- Turns a soft water tube through 90 degrees inside a pool cleaner, since the tube itself may not bend tighter than 36 mm radius.
- Datum: the root of the ASA stub that it fits. The stub is 10 across and 8 long, with two flats 8.8 apart that stand square to the tube's axis.
- The tube, 8 bore and 12 outside, must lie square to the stub, with its axis 27 from the datum. Its end stands 7.5 to one side of the stub's axis.
- A wall stands 10 beyond the tube's axis.
- A clamp with a 5 mm band closes on the tube.
- Water at 2.2 bar, about 0.2 l/s.
- Three places, on both left and right stubs: 60,000 a year.

The leg is 27 mm long, as the tube's line asks, and ends 5.75 mm beyond it, well short of the wall.

I mould it in ASA, so that it can be cemented to its stub. The socket is 10.1 mm across, with two flats that aim the outlet, and a bevelled mouth that takes the stub and the cement. Pressure tries to push it off with 79 mm² × 0.22 = 17 N, which is little for a cemented ring 8 mm long.

The elbow is the same on both sides of the plane of its bores. Turned over, it serves a left or a right stub, so one mould does for all three places. That plane is also the mould's parting line, and a side core forms each bore: 7 mm in the leg, 6 in the outlet.

The outlet's barb is 8.4 mm across with a 9.4 ridge. Its 12 mm length leaves room for the clamp behind the ridge.

The model, in CadQuery:

```python
"""Elbow. It turns a hose so that this needs no tight bend. Its socket opens toward -y and its barb points along -x.
The origin is where the axes of the two bores cross; the datum, the stub's root, lies at y = -27."""

import math
import cadquery as cq

FINE_DRAFT = 0.6
SLIP = 0.1
BARB_D, BARB_RIDGE_D, BARB_BORE, BARB_L, MANIFOLD_BARB_Y = 8.4, 9.4, 6, 12, 11.5  # for hose of 8 bore
VENTURI_BOSS_Y = 32.5
INNER_HOSE_D = 12
HOSE_BORE = 8
HOSE_BEND = 3 * INNER_HOSE_D
ELBOW_Y = MANIFOLD_BARB_Y + BARB_L + HOSE_BEND
ELBOW_L, ELBOW_D, ELBOW_BORE, ELBOW_BARB_AT, STUB_D, STUB_L = ELBOW_Y - VENTURI_BOSS_Y, 11.5, 7, 7.5, 10, 8


def slope(degrees):
    return math.tan(math.radians(degrees))


def turn(profile, axis):
    """Revolves (x, y) corners about an axis through the origin."""
    return cq.Workplane("XY").polyline(profile).close().revolve(360, (0, 0, 0), axis)


def keyed_bore(d, depth):
    """A round bore with two flats, from the mouth inward."""
    mouth = cq.Workplane("XZ", origin=(0, -ELBOW_L, 0))
    return mouth.circle(d / 2).extrude(-depth).intersect(mouth.rect(d - 1.2, 2 * d).extrude(-depth))


X_AXIS, Y_AXIS = (1, 0, 0), (0, 1, 0)
r, socket = ELBOW_D / 2, STUB_D / 2 + 2.2
tip = ELBOW_BARB_AT + BARB_L

body = (
    cq.Workplane("XY")
    .moveTo(0, -ELBOW_L)
    .lineTo(socket, -ELBOW_L)
    .lineTo(socket, -ELBOW_L + STUB_L + 0.5)
    .lineTo(r, -ELBOW_L + STUB_L + 3)
    .lineTo(r, r - 3)
    .tangentArcPoint((r - 3, r), relative=False)
    .lineTo(0, r)
    .close()
    .revolve(360, (0, 0, 0), Y_AXIS)
)

barb = turn(
    [
        (0, 0),
        (0, (ELBOW_D - 1) / 2),
        (-ELBOW_BARB_AT, (ELBOW_D - 1) / 2),
        (-ELBOW_BARB_AT, BARB_D / 2),
        (-tip + 4, BARB_D / 2),
        (-tip + 3.8, BARB_RIDGE_D / 2),
        (-tip, HOSE_BORE / 2 - 0.1),
        (-tip, 0),
    ],
    X_AXIS,
)

lead_in = turn(
    [
        (0, -ELBOW_L),
        ((STUB_D + 1) / 2, -ELBOW_L),
        ((STUB_D + 1) / 2 - 1.2 * slope(45), -ELBOW_L + 1.2),
        (0, -ELBOW_L + 1.2),
    ],
    Y_AXIS,
)

bore_l = ELBOW_L - STUB_L + ELBOW_BORE / 2
inlet_bore = turn(
    [
        (0, -ELBOW_L + STUB_L),
        (ELBOW_BORE / 2, -ELBOW_L + STUB_L),
        (ELBOW_BORE / 2 - bore_l * slope(FINE_DRAFT), ELBOW_BORE / 2),
        (0, ELBOW_BORE / 2),
    ],
    Y_AXIS,
)

outlet_bore = turn(
    [(-tip, 0), (-tip, BARB_BORE / 2), (0, BARB_BORE / 2 - tip * slope(FINE_DRAFT)), (0, 0)],
    X_AXIS,
)

result = (
    body.union(barb)
    .cut(keyed_bore(STUB_D + SLIP, STUB_L + 0.2))
    .cut(lead_in)
    .cut(inlet_bore)
    .cut(outlet_bore)
)
```
